- Joins a strain wave gear's cup to the output flange of a robot joint, and leads cables through the joint.
- Datum: the face of the cup's boss; positive toward the output.
- Cup: boss 40 across, bore 20, eight M6 screws on a 30 circle, two 4 mm dowels on 34, midway between screws. Its thin diaphragm, outside the boss, flexes and must stay free.
- Output flange: face at +7, bore 20, same holes.
- Output bearing: bore 60, inner ring begins at +4 and needs a shoulder on that side.
- Steady bearing: bore 17, from −109.8 to −105.8, slides on.
- Encoder ring: bore 17, glued on from −115.8 to −110.3.
- The motor's hollow shaft turns round it at 3,000 rpm; narrowest bore 21.
- Cables need a 12 mm way.
- Peak torque 204 N m.
- 150 a year.

I make hub and cable tube in one piece, so that encoder and gear share one axis. It is turned from 7075-T6 bar between chuck and centre, and drilled through.

Friction carries the torque. With 15 kN in each M6 screw and 0.15 of friction, eight screws on a 15 mm radius hold 8 × 15,000 × 0.15 × 0.015 = 270 N m, against 204. The dowels are a reserve.

The hub is 7 mm thick. Outside the 40 mm boss it steps back by 1.2, clear of the diaphragm. A 67 mm lip then backs the bearing's inner ring, and a 59.99 mm spigot centres in its bore. Short pilots of just under 20 mm enter the cup and the flange.

The tube is 19 outside and 14 inside, which leaves 1 mm to the spinning shaft at its narrowest. The steady bearing keeps that gap. Its journal is 16.99 mm, and the encoder's seat behind it is 16.97, to leave room for glue.

The part in build123d (millimetres):

```python
"""Large output shaft. Hub between flexspline and output flange, set back from the diaphragm, and the tube that leads the cable through the joint. The face of the cup's boss lies at z = 46, and z points toward the output."""

from dataclasses import dataclass
from typing import NamedTuple
from build123d import *

CLEAR = {2: 2.4, 3: 3.4, 4: 4.5, 5: 5.5, 6: 6.6, 8: 9, 10: 11}
HEAD = {2: 3.8, 3: 5.5, 4: 7, 5: 8.5, 6: 10, 8: 13, 10: 16}
PLAY = 0.05  # off a spigot that slides in
SNUG = 0.01  # play of a gear's pilot, and of a bearing ring that slides
GLUED = 0.03  # off a shaft that a ring is glued on
LEAD = 0.5  # lead-in chamfer
BOARD_T = 1.6
GEAR_RELIEF = (3, 0.5)  # recess behind flexspline and wave generator: wider than the gear's pitch circle, depth


@dataclass
class JointSize:
    """One size of joint. z runs along its axis toward the output, from the middle of the side outlet; x runs out of the outlet."""

    name: str
    d: float  # housing
    front: float  # to the face of the next link
    side: float  # to the outlet's face
    back: float  # to the end of the cap
    neck: float  # outlet, outside
    blend: float  # between outlet and barrel
    crown: tuple  # where the barrel starts to narrow, its end diameter, the cap's edge radius
    seam: tuple  # the slanted gasket: behind the middle, slant, thickness
    band: tuple  # thickness, width
    spigot: float
    screws: tuple  # thread and number, of the neck and of the bearing ring
    key: tuple  # pin that clocks a spigot in its neck: diameter, length
    ring: tuple  # bearing ring: height, bolt circle
    casing: tuple  # flange diameter and thickness, pilot, gear part, motor part
    cross: tuple  # crossed roller bearing: bore, outside, width
    seal: tuple  # lip seal: shaft, outside, width
    root: float  # fillets at both ends of the output flange's web
    spline: tuple  # circular spline: outside, width, bolt circle, pitch diameter
    cup: tuple  # flexspline: length beyond the spline, boss, its bore, bolt circle, screws, their thread
    dowels: tuple  # two, through the flexspline's boss: diameter, length, circle
    hub: tuple  # the output shaft's hub: its length behind the output bearing, its spigot in it
    lip: tuple  # the hub's lip: diameter, set back from the flexspline's boss
    tube: tuple  # cable tube: outside, bore
    motor: tuple  # stator outside, stack, end winding, stator bore, rotor bore
    bearing: tuple  # rotor bearings
    waves: int  # of the spring on the front rotor bearing
    steady: tuple  # bearing of the cable tube
    sunk: float  # that bearing, in from the rotor shaft's end
    shaft: tuple  # rotor shaft: seat of the wave generator, seat of the brake hub, bore in front, bore behind
    shield: tuple  # thickness of the end shield's plate and of the bearing retainer
    phases: tuple  # the motor's three leads: diameter, apart
    brake: tuple  # outside, length, ears
    posts: tuple  # standoffs: circle, under the board, its male end, over the board
    board: tuple  # outside, centre hole
    encoder: tuple  # outside of the motor's ring and of the output's

    def __post_init__(self):
        self.m, self.n = self.screws
        self.grip = self.band[1]
        self.screw_z = self.grip / 2  # radial screws, behind the neck's face
        self.ring_z = self.front - self.ring[0]
        self.seat_z = self.ring_z - self.casing[1]  # the casing's flange on the housing
        self.rim_z, self.recess = self.ring_z - 0.2, self.casing[0] + 0.4  # the housing's front
        self.web_z = self.seat_z - 2 * self.m - 2  # back of the housing's front ring
        self.cross_z = self.ring_z - self.cross[2]
        self.cup_z, self.hub_z = self.cross_z - self.hub[0], self.cross_z + self.hub[1]
        self.spline_z = self.cup_z - self.cup[0] - self.spline[1]
        self.wall_z = self.spline_z - 1.5 - self.bearing[2]  # back of the casing's middle wall
        self.relief_z = self.spline_z - GEAR_RELIEF[1]  # its front, inside the circular spline's seat
        self.spring_z = self.relief_z - 1  # floor of the front rotor bearing's seat
        self.stack_z = self.wall_z - 1 - self.motor[2] - self.motor[1]
        self.rear_z = self.stack_z - self.motor[2] - 2.5  # the casing's rear face
        self.shield_z = self.rear_z - self.shield[0]  # the end shield's rear face
        self.brake_z = self.shield_z - self.shield[1]
        self.post_z = self.brake_z - self.brake[2]
        self.board_z = self.post_z - self.posts[1]
        self.boss_z = self.board_z - BOARD_T - self.posts[3]


LARGE = JointSize("Large", d=120, front=70, side=76, back=84, neck=114, blend=10, crown=(56, 108, 6), seam=(47, 21, 7), band=(2, 13), spigot=96, screws=(4, 8), key=(6, 12),
                  ring=(7, 105), casing=(112, 4, 97, 92, 86), cross=(60, 90, 13), seal=(70, 80, 5), root=1.5, spline=(85, 10, 75, 63.5), cup=(21.8, 40, 20, 30, 8, 6), dowels=(4, 24, 34),
                  hub=(4, 3), lip=(67, 1.2), tube=(19, 14), motor=(70, 26, 5, 51, 40), bearing=(35, 47, 7), waves=6, steady=(17, 23, 4), sunk=5, shaft=(33, 30, 27, 21),
                  shield=(4, 2), phases=(2.5, 7), brake=(58, 15, 3), posts=(78, 18, 16, 12), board=(90, 16), encoder=(51, 35))
HUB_PILOT = 3
ENCODER_WALL = 1
ENCODER_GAP = 0.5
READ_HEAD = (12, 10, 1.5)


def outline(*corners, plane=Plane.XY):
    """A closed outline. A third number chamfers that corner, or rounds it if negative."""
    turn = sum(a[0] * b[1] - a[1] * b[0] for a, b in zip(corners, corners[1:] + corners[:1]))
    with BuildSketch(plane) as sketch:
        Polygon(*[c[:2] for c in corners[::1 if turn > 0 else -1]], align=None)
        for u, v, size in (c for c in corners if len(c) == 3):
            corner = sketch.vertices().sort_by_distance((u, v, 0))[0]
            chamfer(corner, size) if size > 0 else fillet(corner, -size)
    return sketch.sketch


def profile(*steps):
    """Half section of a round piece, from (diameter, z) steps."""
    return outline(*[(d / 2, *rest) for d, *rest in steps], plane=Plane.XZ)


def facing(point, way):
    """A place on a face, with z out of it."""
    return Plane(point, z_dir=way).location


def on_circle(d, n, z, way=1, start=0):
    return [Rot(0, 0, start + 360 * k / n) * facing((d / 2, 0, z), (0, 0, way)) for k in range(n)]


class Holes(NamedTuple):
    """Like holes, drilled against the z of their places."""

    places: list
    d: float
    depth: float  # at full diameter
    tap: int = 0
    thread: float = 0
    bore: tuple = ()  # counterbore: diameter, depth
    sink: float = 0  # countersink, 90 degrees
    ream: bool = False


def cleared(places, m, depth, sunk=0):
    return Holes(places, CLEAR[m], depth + 0.5, bore=(HEAD[m] + 0.5, sunk) if sunk else ())


def drill(*patterns):
    """Cuts holes, with their drill points, into the piece that is being built. Threads stand at the major diameter."""
    for h in patterns:
        mouth = [(h.d, 0.5)]
        if h.tap:
            mouth = [(h.tap, 0.5), (h.tap, -h.thread), (h.d, -h.thread)][:3 if h.thread < h.depth else 2]
        elif h.bore:
            mouth = [(h.bore[0], 0.5), (h.bore[0], -h.bore[1]), (h.d, -h.bore[1])]
        elif h.sink:
            mouth = [(h.sink + 1, 0.5), (h.d, (h.d - h.sink) / 2)]
        with BuildPart(mode=Mode.PRIVATE) as tool:
            revolve(profile((0, 0.5), *mouth, (h.d, -h.depth), (0, -h.depth - 0.3 * h.d)), Axis.Z)
        with Locations(*h.places):
            add(tool.part, mode=Mode.SUBTRACT)


def cup_places(j, z):
    return on_circle(j.cup[3], j.cup[4], z)


def dowel_places(j, z):
    return on_circle(j.dowels[2], 2, z, start=180 / j.cup[4])


def cup_holes(j, z, depth):
    """Clearance holes and dowel holes that match the flexspline's boss."""
    return [cleared(cup_places(j, z), j.cup[5], depth), Holes(dowel_places(j, z), j.dowels[0], depth + 1, ream=True)]


def output_shaft_holes(j):
    return cup_holes(j, j.hub_z, sum(j.hub))


def encoder_z(j):
    """The face of both encoder rings."""
    return j.board_z + READ_HEAD[2] + ENCODER_GAP


def rotor_end(j):
    return encoder_z(j) + 2


def steady_z(j):
    return rotor_end(j) + j.sunk


j = LARGE
holes = True

(tube, bore), (lip, relief) = j.tube, j.lip
pilot, spigot, journal, ring = j.cup[2] - SNUG, j.cross[0] - SNUG, j.steady[0] - SNUG, j.steady[0] - GLUED
end, step, top, nose = encoder_z(j) + ENCODER_WALL, steady_z(j), j.hub_z + HUB_PILOT, j.cup[2] - PLAY
with BuildPart() as shaft:
    revolve(profile((bore, end, 0.2), (ring, end, 0.2), (ring, step - 0.4), (journal, step), (journal, step + j.steady[2] + 0.3), (tube, step + j.steady[2] + 0.3), (tube, j.cup_z - 6),
                    (pilot, j.cup_z - 5), (pilot, j.cup_z), (j.cup[1], j.cup_z, 0.3), (j.cup[1], j.cup_z + relief), (lip, j.cup_z + relief, LEAD), (lip, j.cross_z, LEAD),
                    (spigot, j.cross_z), (spigot, j.hub_z, LEAD), (nose, j.hub_z), (nose, top, 0.3), (bore, top)), Axis.Z)
    if holes:
        drill(*output_shaft_holes(j))

result = shaft.part
```
